- Closes the leaf basket of a pool robot and is the handle by which the owner lifts it out: about 15 N with wet debris.
- Datum: centre of the basket's rim, on its top face. Rim 264 × 138 mm outside, opening 246 × 120 mm.
- One end has two eyes, at ±32 mm across, each 12.8 mm wide and open to 2.3 mm above the rim. The cover hinges there.
- The other end has a springy loop leaning out by 4°. Its window is 10.9 mm wide, with its upper edge 14.7 mm above the rim and 133.4 mm from the centre.
- The machine's shut lid passes about 33 mm above the rim near the middle. It should keep the basket from floating up.
- Dirt must not get into the seam.
- Wet hands, pool water; 100,000 a year.

The cover carries the basket's weight from the grip to its two ends, so it is a 2 mm plate with a beam on top. Two ribs, 12.5 mm high and 8 mm apart, run from the grip to both ends; between them the grip's own walls are the beam. Five arched ribs cross this beam and hold the long edges down.

At the latch end the two long ribs finish in barbs that catch 0.9 mm under the loop, in line with the pull. Their sloping ends push the loop aside as the cover shuts. At the other end two tabs, 12 mm wide, reach 4 mm past the rim and through the eyes.

The hollow grip is 120 × 18 mm and 32.3 mm high. That fits a hand and ends just under the shut lid, which therefore stops the basket rising. Two 2 mm holes let the air out of it.

A skirt, 8 mm deep, runs round just inside the basket's wall and keeps dirt from the seam. ABS is tough enough for the snap and moulds the whole cover in one piece.

The model, in CadQuery:

```python
"""Basket cover. Two tabs hinge it in the basket's eyes. Its skirt runs all round, and keeps the dirt from the seam.

The centre of the basket's rim, on its top face, lies at (0, 82, 200). z is up; the hinge is toward -x, the latch toward +x.
"""

import math
import cadquery as cq

THIN = 2.0
LEAST_DRAFT = 0.55
SHUT_OFF = 4
ROOT = 0.8  # radius inside the skirt's root; at the roots of the ribs and the grip it is half of this
BASKET, BASKET_Y, BASKET_Z, BASKET_RIM = (250, 124, 14), 82, (22.5, 200), 7
COVER_GRIP_H, COVER_SKIRT, COVER_RIB, COVER_RIBS = 32.3, 8, (1.5, 12.5), (-124, -100, -48, 48, 100)
EYES = (-32, 32)
TAB = (12, 4)
BARB = 0.9
BARB_Y = 4


def tan(angle):
    return math.tan(math.radians(angle))


def prism(w, h, z0, z1, draft, x=0, y=BASKET_Y):
    """A rectangle at z0, drawn to z1; it narrows on the way by the draft."""
    inset = abs(z1 - z0) * tan(draft)
    return (
        cq.Workplane("XY", origin=(x, y, z0))
        .rect(w, h)
        .workplane(offset=z1 - z0)
        .rect(w - 2 * inset, h - 2 * inset)
        .loft(ruled=True)
    )


def rounded_prism(w, h, r, z0, z1, draft, inset):
    """A rectangle with corners of radius r, moved inward by inset at z0, drawn to z1; it narrows on the way by the draft."""
    start, end = (
        cq.Sketch().rect(w - 2 * i, h - 2 * i).vertices().fillet(r - i)
        for i in (inset, inset + abs(z1 - z0) * tan(draft))
    )
    return (
        cq.Workplane("XY", origin=(0, BASKET_Y, z0))
        .placeSketch(start, end.moved(cq.Location((0, 0, z1 - z0))))
        .loft(ruled=True)
    )


RIM_X, BARB_Z = BASKET[0] / 2 + BASKET_RIM, BASKET_Z[1] + THIN + COVER_RIB[1]


def on_latch(z, out=0):
    """The place (x, z) on the latch's inner face, which leans outward, or so far outside it."""
    return RIM_X + 0.4 + out + (z - BASKET_Z[1]) * tan(SHUT_OFF), z


def cover_grip(t):
    """The shut lid lies just over it, and so keeps the basket from floating up."""
    top = BASKET_Z[1] + COVER_GRIP_H - t
    return rounded_prism(120, 18, 8, BASKET_Z[1], top, 2, t).faces(">Z").edges().fillet(1.5 * THIN - t)


def barb_lead_in():
    """The slope (x, z) on which the latch rides up to the barbs."""
    return [(RIM_X, BASKET_Z[1] + THIN), (on_latch(BARB_Z, BARB)[0], BARB_Z - 1.5)]


def cover_ribs():
    """Two run from the grip to both ends, and end in the barbs for the latch; the others cross them and hold the long edges down."""
    t, plate = COVER_RIB[0], BASKET_Z[1] + THIN
    side = [(COVER_RIBS[0], plate), *barb_lead_in(), on_latch(BARB_Z, BARB - 0.03), (COVER_RIBS[0] + 0.3, BARB_Z)]
    spine = cq.Workplane("XZ").polyline(side).close().extrude(200, both=True)
    half = BASKET[1] / 2 - 2
    arch = (
        cq.Workplane("YZ", origin=(0, BASKET_Y, 0))
        .polyline([(half, plate), (half - 0.5, plate + 3), (20, BARB_Z), (-20, BARB_Z), (0.5 - half, plate + 3), (-half, plate)])
        .close()
        .extrude(250, both=True)
    )
    spines = [prism(400, t, plate, BARB_Z, LEAST_DRAFT, y=BASKET_Y + y).intersect(spine) for y in (-BARB_Y, BARB_Y)]
    return spines + [prism(t, 400, plate, BARB_Z, LEAST_DRAFT, x=x).intersect(arch) for x in COVER_RIBS]


def at_root(edge):
    """Whether the edge lies on the plate's top face, inside its rim."""
    middle = edge.positionAt(0.5)
    return (
        all(abs(edge.positionAt(f).z - top - THIN) < 0.01 for f in (0, 0.4, 1))
        and abs(middle.x) < RIM_X - 5
        and abs(middle.y - BASKET_Y) < BASKET[1] / 2
        and edge.Length() > 3
    )


top = BASKET_Z[1]
cover = (
    cq.Workplane("XY", origin=(0, BASKET_Y, top))
    .box(BASKET[0] + 2 * BASKET_RIM, BASKET[1] + 2 * BASKET_RIM, THIN, centered=(True, True, False))
    .edges("|Z")
    .fillet(BASKET[2] + BASKET_RIM)
    .union(cover_grip(0))
)
for rib in cover_ribs():
    cover = cover.union(rib)
cover = cover.edges().filter(at_root).fillet(ROOT / 2)

tabs = (
    cq.Workplane("XY", origin=(-RIM_X, BASKET_Y, top))
    .pushPoints([(0, y) for y in EYES])
    .rect(2 * TAB[1], TAB[0])
    .extrude(THIN)
    .edges("|Z")
    .fillet(1.5)
)

hollow = (
    rounded_prism(*BASKET, top, top - COVER_SKIRT, -LEAST_DRAFT, THIN + 1.9)
    .faces(">Z")
    .edges()
    .fillet(ROOT)
)
skirt = rounded_prism(*BASKET, top, top - COVER_SKIRT, 2.5, THIN + 0.25).cut(hollow)

# the holes vent the grip
vents = (
    cq.Workplane("XY", origin=(0, BASKET_Y, top))
    .pushPoints([(-50, 0), (50, 0)])
    .circle(1)
    .extrude(COVER_GRIP_H)
)

result = cover.union(tabs).union(skirt).cut(cover_grip(THIN)).cut(vents)
```
